- Clamp that holds a hose or a bundle of leads to a robot arm.
- Five on each robot, 1,500 a year.
- Four hold a user's hose of up to 28 mm. The fifth squeezes a rubber block round five leads; the block is arched, 34 wide and 29 high, and needs 1 mm of squeeze at sides and top.
- The block's lips cover the edges of a clamp 25 mm wide.
- Each seat is flat, 68 mm long or more, with two M4 threads 54 apart. Cap heads are 7 across.
- The screws go in from above.
- Dust and splashes; light pulls only.

One shape serves both uses. An arch of 16 mm inner radius on straight legs gives an opening 32 wide and 28 high: it passes the hose, and squeezes the rubber block by 1 mm at each side and on top.

The loads are light, so 2 mm S235 is enough, and it bends easily to the tight 2 mm radius at the feet. The blank is a plain strip, 25 mm wide, cut by laser and formed over a mandrel.

The feet end 34 mm from the middle. Their holes lie at 27 mm, and the bends begin at 20, so a 7 mm screw head sits flat with 3.5 mm to spare. The corners are rounded by 4 mm, and the piece is painted.

CAD program (CadQuery, mm):

```python
"""Saddle."""

import cadquery as cq

CLEARANCE = {3: 3.4, 4: 4.5, 5: 5.5, 6: 6.6, 8: 9, 10: 11, 12: 13.5, 16: 17.5}
HOSE_SADDLE = (16, 28, 54, 68)
SADDLE_WIDTH = 25
SADDLE_SHEET = 2

t, (r, high, pitch, length) = SADDLE_SHEET, HOSE_SADDLE
toe = r + 2 * t
spring = high - r  # height of the arch's centre

result = (
    cq.Workplane("XZ")
    # underside
    .moveTo(-length / 2, 0)
    .lineTo(-toe, 0)
    .tangentArcPoint((-r, 2 * t), relative=False)
    .lineTo(-r, spring)
    .threePointArc((0, high), (r, spring))
    .lineTo(r, 2 * t)
    .tangentArcPoint((toe, 0), relative=False)
    .lineTo(length / 2, 0)
    # upper side
    .lineTo(length / 2, t)
    .lineTo(toe, t)
    .tangentArcPoint((r + t, 2 * t), relative=False)
    .lineTo(r + t, spring)
    .threePointArc((0, high + t), (-r - t, spring))
    .lineTo(-r - t, 2 * t)
    .tangentArcPoint((-toe, t), relative=False)
    .lineTo(-length / 2, t)
    .close()
    .extrude(SADDLE_WIDTH / 2, both=True)
    # rounded corners of the feet
    .faces("<X or >X")
    .edges("|Z")
    .fillet(4)
)

# screw holes
holes = (
    cq.Workplane("XY")
    .pushPoints([(-pitch / 2, 0), (pitch / 2, 0)])
    .circle(CLEARANCE[4] / 2)
    .extrude(t)
)
result = result.cut(holes)
```
